This part joins both legs of a 60 kg walking robot to its waist. Datum: midway between the hip axes; x left, y back, z up.

- Two hip drives at x ±105, z 0, bodies 100 mm across, lying behind. Their mounting faces stand at y 56, with six M4 threads on a 91 mm circle, the first 30° from vertical.
- Each drive's turning hub, 62 mm across, points forward. The leg's link turns in front of y 49.
- The waist bracket bears on a face at y 51, over x ±54 and z 19 to 57. It needs M5 threads at x ±47.5, z 30 and 46, and 4 mm dowels at x ±36, z 38.
- An inertial unit, 36 x 30 mm, sits on the back with M3 screws at x ±13, z 8.
- One-legged standing: 510 N upright at one hip, acting at y 0, and up to 100 N m about that hip's axis.
- Dry rooms; 100 a year.

Both hip axes must stay parallel, so I put both drives in one flat plate and bore their seats in one set-up. It is milled from 7075, which holds the M5 threads without inserts.

The plate is 12 mm thick, from y 51 to 63. Of that, 7 mm is a 100.05 mm bore that centres the drive, and 5 mm is a lip for its countersunk M4 screws. The lip leaves 2 mm to the turning link. Its 66 mm opening clears the hub by 2 mm all round.

Round each seat about 3 mm of rim remains, which gives a width of 316 mm. The outline rises between the hips to carry the waist bracket's four screws and two dowels. Below, a 60 mm radius hollows it out. Two rounded triangular windows beside the middle take out more weight. The M5 threads run through the full 12 mm.

The model, in CadQuery:

```python
"""Pelvis plate."""

import math
import cadquery as cq


def polar(radius, angle):
    return radius * math.cos(math.radians(angle)), radius * math.sin(math.radians(angle))


LEG_X = 105
HIP_ROLL_Z = 902
PLAY = 0.05
PRESS = 0.02
LEAD_IN = 0.5  # chamfer at a seat's mouth
CLEAR = {2: 2.2, 2.5: 2.7, 3: 3.4, 4: 4.5, 5: 5.5, 6: 6.6}
SUNK_HEAD = 2.24  # ISO 10642 head diameter, in thread diameters

HIP_OD = 100
HIP_LIP = 5  # thickness of the link's wall in front of the mounting face
HIP_LIP_BORE = 66
HIP_MOUNTS = (6, 4, 91)  # count, thread, circle

PELVIS_Y, PELVIS_T = 51, 12
PELVIS_OUTLINE = [(LEG_X, 0, 53), (68, 56, -13), (46, 47, 8), (-46, 47, 8), (-68, 56, -13), (-LEG_X, 0, 53), (0, -86, -60)]
PELVIS_WINDOW = [(33, -22), (54, -1), (33, 16)]
WINDOW_R, WINDOW_TOP_R = 3.2, 5
WAIST_YAW_Z = 955
SEAT_SCREWS = [(x, z) for x in (-47.5, 47.5) for z in (-7, -23)]
SEAT_DOWELS = [(x, -15) for x in (-36, 36)]
IMU_SCREW_X = 13
IMU_Z = 8


def belt(workplane, wheels):
    """A wire round circles (u, v, radius), anticlockwise; a negative radius is a hollow in the outline."""
    headings = [
        math.degrees(math.atan2(b[1] - a[1], b[0] - a[0]) + math.asin((a[2] - b[2]) / math.dist(a[:2], b[:2])))
        for a, b in zip(wheels, wheels[1:] + wheels[:1])
    ]
    for k, (u, v, radius) in enumerate(wheels):
        sweep = (headings[k] - headings[k - 1]) % 360 - 360 * (radius < 0)
        turn = [polar(radius, headings[k - 1] + sweep * share - 90) for share in (0, 0.5, 1)]
        start, middle, end = [(u + du, v + dv) for du, dv in turn]
        workplane = workplane.lineTo(*start) if k else workplane.moveTo(*start)
        workplane = workplane.threePointArc(middle, end)
    return workplane.close()


back = PELVIS_Y + PELVIS_T
seat_z = WAIST_YAW_Z - HIP_ROLL_Z
hips = [(-LEG_X, 0), (LEG_X, 0)]

front = cq.Workplane("XZ", origin=(0, PELVIS_Y, 0))
plate = belt(front, PELVIS_OUTLINE).extrude(-PELVIS_T)

window = (
    cq.Workplane("XZ", origin=(0, PELVIS_Y, 0))
    .polyline(PELVIS_WINDOW).close()
    .extrude(-PELVIS_T)
    .edges("|Y").edges("not >Z").fillet(WINDOW_R)
    .edges("|Y").edges(">Z").fillet(WINDOW_TOP_R)
)
plate = plate.cut(window).cut(window.mirror("YZ"))

# The bore that centres a drive, with a lead-in
bore_r = (HIP_OD + PLAY) / 2
drive_bore = (
    cq.Workplane("XY")
    .polyline([
        (0, PELVIS_Y + HIP_LIP),
        (bore_r, PELVIS_Y + HIP_LIP),
        (bore_r, back - LEAD_IN),
        (bore_r + LEAD_IN, back),
        (0, back),
    ])
    .close()
    .revolve(360, (0, 0), (0, 1))
)
for x, z in hips:
    plate = plate.cut(drive_bore.translate((x, 0, z)))

# The wall that the drive is screwed to
count, thread, circle = HIP_MOUNTS
mounts = [
    (x + du, z + dv)
    for x, z in hips
    for du, dv in [polar(circle / 2, 360 * k / count) for k in range(count)]
]
plate = (
    plate
    .pushPoints(hips).hole(HIP_LIP_BORE)
    .pushPoints(mounts).cskHole(CLEAR[thread], SUNK_HEAD * thread, 90)
)

# Waist seat and IMU
plate = (
    plate
    .pushPoints([(x, seat_z + z) for x, z in SEAT_SCREWS]).hole(5)
    .pushPoints([(x, seat_z + z) for x, z in SEAT_DOWELS]).hole(4 - PRESS)
    .pushPoints([(x, IMU_Z) for x in (-IMU_SCREW_X, IMU_SCREW_X)]).hole(3)
)

result = plate
```
